A wheeled hospital stand is steadied by two screw-down feet, each at the tip of a flat steel bar. This part joins foot and bar.

Datum: the bar's underside, 165 mm above the floor.

- The bar is 12.7 mm thick, with a 24 mm through hole, chamfered 0.5 mm at the underside.
- The foot has an M16 stud that is turned by hand from above. Its knob comes down close to the bar's top, so nothing may stand above that face.
- The foot's neck is 32 mm high and 28 mm across at its top. The pad must rise at least 90 mm off the floor, which leaves 43 mm below the datum.
- Load: up to 1,500 N upwards, the stand's whole weight. The stud must not wobble.
- The part must not turn or drop out when the foot is screwed up.
- Wet floors and disinfectant.
- 200 a year.

The bar is too thin to guide an M16 stud well: 12.7 mm is less than one thread diameter. I turn a flanged bush from free-cutting steel bar, which threads cleanly, and zinc-plate it against wet floors.

The thread runs through all 38.5 mm, or 2.4 diameters, so the long stud is held upright. Most of that length, 26 mm, hangs below the bar, inside the 43 mm allowed. The spigot is 12.5 mm long and ends 0.2 mm under the bar's top, clear of the knob.

The spigot is 24.05 mm in a 24 mm hole. This press fit stops the bush turning and carries only the foot's own weight. The real load pushes the 38 mm shoulder up against the bar, at 1,500 N / 584 mm² = 2.6 MPa.

The part in CadQuery (millimetres):

```python
"""Foot bush."""

import cadquery as cq

EDGE = 0.5
PLATE_13 = 12.7
BUSH_SPIGOT = 26
BUSH_DROP = 26

# every outside corner chamfered
bush = (
    cq.Workplane("XY")
    .circle(38 / 2)
    .extrude(-BUSH_DROP)
    .edges("%CIRCLE")
    .chamfer(EDGE)
)
spigot = (
    cq.Workplane("XY")
    .circle((BUSH_SPIGOT - 1.95) / 2)
    .extrude(PLATE_13 - 0.2)
    .faces(">Z")
    .edges()
    .chamfer(EDGE)
)

result = (
    bush.union(spigot)
    .faces(">Z")
    .workplane()
    .hole(16)
    .edges("%CIRCLE")
    .edges(cq.selectors.RadiusNthSelector(0))
    .chamfer(EDGE)
)
```
